- Push-button that keeps a camera plate from sliding off a gimbal when its clamp is loose. Pressed 3 mm, it frees the plate.
- Datum: the platform's side wall; depths run inward along the pin's bore, which is 5 mm across and 33 mm deep.
- Spring at the bottom of the bore: 4.5 mm across, 11 mm long as fitted, so it bears on the pin at 22 mm.
- A hardened peg, 2 mm across and 8 mm long, crosses the pin 15.5 mm deep and stands up into a lane under the plate. A slot in the platform guides it and ends its travel both ways.
- Load: 63 N on the peg along the plate, 5 mm above the pin's axis. The slot's walls back the peg.
- The thumb must find it without looking.
- Dry outdoor use. 50,000 a year.

The hardened peg and the platform's slot take the plate's load, so the pin only has to carry the peg and slide. That allows aluminium: 6061, turned from bar.

The shank is 4.88 mm across, which leaves 0.12 mm of play in the bore. It ends 22 mm deep, on the spring. The cross hole lies 6.5 mm from that end and is reamed to 1.98 mm, so the peg is held by its press fit. The peg goes in after the pin and then keeps it from coming out.

The head is 9 mm across and 3 mm thick, with its outer edge rounded for the thumb. At rest its underside stands 3.3 mm off the wall. The travel is 3 mm, so the peg always reaches the end of its slot before the head touches, and the lane opens fully.

The part in build123d (millimetres):

```python
"""Safety pin. z runs outward along its axis; the platform's side wall is at z = 36, so a depth d in the bore is z = 36 - d."""

from math import radians, sin, tan
from build123d import *

BASE_Y = (-30, 36)
PIN_HEAD = (9, 3)
PIN_D, PIN_END, PIN_TRAVEL = 5, 14, 3
PEG_D = 2
PEG_Y = 20.5


def corners(points):
    """The edges' ends round an outline. A third value on a point is a corner radius, or a chamfer if it is negative."""
    for before, point, after in zip(points[-1:] + points[:-1], points, points[1:] + points[:1]):
        here, size = Vector(*point[:2]), point[2] if len(point) > 2 else 0
        back, ahead = ((Vector(*other[:2]) - here).normalized() for other in (before, after))
        half = radians(back.get_angle(ahead) / 2)
        run = size / tan(half) if size > 0 else -size
        crown = [here + (back + ahead).normalized() * (size / sin(half) - size)] if size > 0 else []
        yield [here + back * run, *crown, here + ahead * run] if size else [here]


def outline(points):
    """A face in the XY plane from its corners."""
    turns, edges = list(corners(points)), []
    for turn, following in zip(turns, turns[1:] + turns[:1]):
        if len(turn) > 1:
            edges.append(Edge.make_three_point_arc(*turn) if len(turn) == 3 else Edge.make_line(*turn))
        if (following[0] - turn[-1]).length > 1e-6:
            edges.append(Edge.make_line(turn[-1], following[0]))
    face = Face(Wire(edges))
    return face if face.normal_at().Z > 0 else -face


def half_section(points):
    """A profile of (radius, z) corners, ready to revolve about z."""
    return outline(points).moved(Plane.XZ.location)


PIN_OUT = BASE_Y[1] + PIN_TRAVEL + 0.3
PEG_SEAT = PEG_D - 0.02
PIN_PROFILE = [(0, PIN_END), (PIN_D / 2 - 0.06, PIN_END, -0.3), (PIN_D / 2 - 0.06, PIN_OUT), (PIN_HEAD[0] / 2, PIN_OUT),
               (PIN_HEAD[0] / 2, PIN_OUT + PIN_HEAD[1], 1.5), (0, PIN_OUT + PIN_HEAD[1])]

with BuildPart() as part:
    revolve(half_section(PIN_PROFILE), Axis.Z)
    with Locations(Plane((0, 0, PEG_Y), z_dir=(0, 1, 0))):
        Hole(PEG_SEAT / 2)

result = part.part
```
